Sawdust falling inside a bandsaw's lower door must be led back over the gap between door and frame, onto a fixed baffle that slopes to the extraction port; this part, carried by the door, does that. From the hinge pin (x towards the latch, y to the rear) and the floor, the fixed baffle's front edge is at y = 5.5 mm, and its top is level at z = 107 mm from x = 431 mm outwards and climbs at 16.5° from there towards the hinge. The door's front has its inner face at y = -35.5 mm, its sides have theirs at x = 4.5 and 570 mm and end in 20 mm lips, turned inwards, whose front faces are at y = -4.5 mm, the frame's opening runs from x = 16 to 548 mm, and the door swings 98° with the part in place; it bears only dust and moving air, and 500 are needed a year.

The dust has to cross an open joint, so the baffle laps over the fixed one as a roof tile does. It reaches from the door's front to y = 14 mm, 49.5 mm in all, and so covers the fixed edge by 8.5 mm. If it ended at the joint, dust would drop between door and frame.

It repeats the fixed baffle's line: a 16.5° slope, one bend at x = 431 mm and a level end. Its underside lies 12 mm above the level part, so the two don't touch if the door sags a little.

Behind y = -5.5 mm, both ends stay inside the opening. At the latch side it stops at x = 544 mm, 4 mm inside the opening. Its rear corner swings on a radius only 0.2 mm longer than that, so it passes the frame. At the hinge side it starts at x = 27 mm, 11 mm inside the opening.

The door is wider inside than the opening, though, and at that width throughout the baffle would leave 22 mm open at the hinge side and 26 mm at the latch side, where dust would fall to the door's bottom. So its front 30 mm, from y = -35.5 to -5.5 mm, runs from x = 5 to 569.5 mm, with 3 mm cut off the two front corners to clear the door's bends; only the rest has to pass the frame. What stays open is 0.5 mm at the door's sides, 1 mm at its lips and, beside the narrower rear, the last 11 and 4 mm of the joint. The baffle slides in behind the lips from the door's end, before that is closed.

With no load to speak of, 2 mm DC01 is chosen for easy welding to the door. It is laser-cut and folded once.

CAD program (OpenSCAD, mm):

```openscad
// Door baffle. Laps over the housing's baffle.

$fn = 96;

COLUMN_X = [-474, -264];
INNER = COLUMN_X[1];
SIDE = 306;
WALL = 3;
RIM = 24;
BAFFLE = [[INNER, 232], [165, 105], [SIDE - WALL, 105]];
HINGE_X = -266;
DOOR_GAP = 5;
DOOR_D = 35;
DOOR_T = 2;
DOOR_W = SIDE - HINGE_X;
DOOR_FRONT = -DOOR_GAP / 2 - DOOR_D;
DOOR_EDGE = 2.5;
SIDE_GAP = 0.5; // to the door's sides
LIP_GAP = 1;    // to the front faces of its lips
CORNER = 3;     // cut off to clear the door's bends

function polar(r, angle, centre = [0, 0]) = centre + r * [cos(angle), sin(angle)];

function arc(r, from, to, centre) =
    let (steps = ceil(abs(to - from) * $fn / 360))
    [for (i = [0 : steps]) polar(r, from + (to - from) * i / steps, centre)];

// The section of a sheet that comes down at slope to the corner and runs on level;
// its lower face follows start, corner and end, r is the inner radius.
module folded(start, corner, end, slope, t, r) {
    centre = corner + (r + t) * [tan(-slope / 2), 1];
    polygon(concat(
        [start],
        arc(r + t, slope - 90, -90, centre),
        [end, end + [0, t]],
        arc(r, -90, slope - 90, centre),
        [polar(t, slope + 90, start)]
    ));
}

// Extrudes an XZ section over span along y.
module prism_y(span) {
    translate([0, span[1], 0])
        rotate([90, 0, 0])
            linear_extrude(height = span[1] - span[0])
                children();
}

// What is cut off the sheet at one end, x from there inwards:
// the front corner, and behind the lips the width that wouldn't pass the frame.
module end_cuts(inset) {
    front = DOOR_FRONT + DOOR_T;
    translate([0, 0, -1])
        linear_extrude(height = DOOR_T + 2) {
            polygon([[-1, front - 1], [CORNER + 1, front - 1], [-1, front + CORNER + 1]]);
            translate([-1, -DOOR_GAP / 2 - DOOR_T - LIP_GAP])
                square([inset + 1, 30]);
        }
}

path = [for (p = BAFFLE) [p[0] - HINGE_X, p[1] + 14]];
slope = atan2(path[1][1] - path[0][1], path[1][0] - path[0][0]);

reach = (DOOR_EDGE + DOOR_T + SIDE_GAP - path[0][0]) / cos(slope);
hinge_end = polar(reach, slope, path[0]);
latch_end = [DOOR_W - DOOR_T - SIDE_GAP, path[2][1]];

difference() {
    prism_y([DOOR_FRONT + DOOR_T, 14])
        folded(hinge_end, path[1], latch_end, slope, DOOR_T, DOOR_T);
    translate([hinge_end[0], 0, hinge_end[1]])
        rotate([0, -slope, 0])
            end_cuts(26 - reach);
    translate([latch_end[0], 0, latch_end[1]])
        mirror([1, 0, 0])
            end_cuts(latch_end[0] - (DOOR_W - RIM - 4));
}
```
